Each of a robot's four corners has a signal light that must glow evenly and be seen from the end and from the side; 480 covers a year are needed for them. From the centre of the corner's 80 mm arc, the recess for it has an inner radius of 62 mm, is 18 mm deep up to the deck, and runs straight on for 90 mm past both ends of the arc; heights count from its floor. A trough in that floor, 63.3 to 75.6 mm from the centre and 74 mm long past the arc, holds a board of LEDs with its top at −6.4 and must be covered, and 2.9 × 13 mm tapping screws come up from −11 at (69.5, 0) and (0, 69.5); trolleys and mops knock against the corner.

A cover on a corner gets hit, so I take polycarbonate. An opal grade blurs the separate LEDs, which lie 22 mm under the roof of the hollow. At 480 a year with a curved, hollow shape, injection moulding pays for its tool.

In section the lens fills the recess: outer radius 80 mm, flush with the corner, inner radius 62.4 mm, and 18 mm high, level with the deck. It runs 60 mm past the arc on both sides, so it shows from the end and the side. Low tabs, 5 mm high, go on to 75 mm and cover the trough's ends.

The walls are 2.5 mm, with 1° of draft. Two bosses reach down to 0.2 mm above the board. The screws come from below and bite 8 mm into them, so none shows outside.

The model, in build123d:

```python
"""Light lens."""

import math
from build123d import *

CORNER_R = 80
NOTCH = 18
LENS_LEG = 60
LENS_TAB_LEG = 75
LENS_TAB_H = 5
LENS_SCREWS = [(69.5, 0), (0, 69.5)]
CHANNEL_DEPTH = 8
LENS_WALL = 2.5
BOARD_T = 1.6
LOW = (Align.CENTER, Align.CENTER, Align.MIN)


def corner_band(inner, outer, leg, z=0):
    """A band that follows the corner's quarter circle about the origin, with a straight leg at each end."""
    with BuildSketch(Plane.XY.offset(z)) as band:
        with Locations((-200, -200)):
            RectangleRounded(400 + 2 * outer, 400 + 2 * outer, outer)
            RectangleRounded(400 + 2 * inner, 400 + 2 * inner, inner, mode=Mode.SUBTRACT)
        with Locations((-leg, -leg)):
            Rectangle(300, 300, align=Align.MIN, mode=Mode.INTERSECT)
    return band.sketch


def drafted_band(inner, outer, leg, z0, z1, draft=1, radius=0):
    """A corner band that has these sizes at z0, and narrows toward z1, where its edges may be rounded."""
    by = abs(z1 - z0) * math.tan(math.radians(draft))
    with BuildPart() as band:
        loft([corner_band(inner, outer, leg, z0).face(), corner_band(inner + by, outer - by, leg - by, z1).face()], ruled=True)
        if radius:
            fillet(band.edges().group_by(Axis.Z)[-1 if z1 > z0 else 0], radius)
    return band.part


NOTCH_R = CORNER_R - NOTCH


def lens_hollow():
    inner, outer = NOTCH_R + 0.4 + LENS_WALL, CORNER_R - LENS_WALL
    return drafted_band(inner, outer, LENS_LEG - LENS_WALL, 0, NOTCH - LENS_WALL, radius=1) + drafted_band(inner + 0.5, outer - 0.5, LENS_TAB_LEG - LENS_WALL, 0, LENS_TAB_H - LENS_WALL, radius=1)


foot = BOARD_T + 0.2 - CHANNEL_DEPTH
with BuildPart() as lens:
    add(drafted_band(NOTCH_R + 0.4, CORNER_R, LENS_LEG, 0, NOTCH))
    add(drafted_band(NOTCH_R + 0.8, CORNER_R - 0.4, LENS_TAB_LEG, 0, LENS_TAB_H))
    add(lens_hollow(), mode=Mode.SUBTRACT)
    with Locations(*[(x, y, foot) for x, y in LENS_SCREWS]):
        Cone(2.6, 3.1, NOTCH - 1 - foot, align=LOW)  # screw bosses
        Cone(1.2, 0.95, NOTCH - 4 - foot, align=LOW, mode=Mode.SUBTRACT)

result = lens.part
```
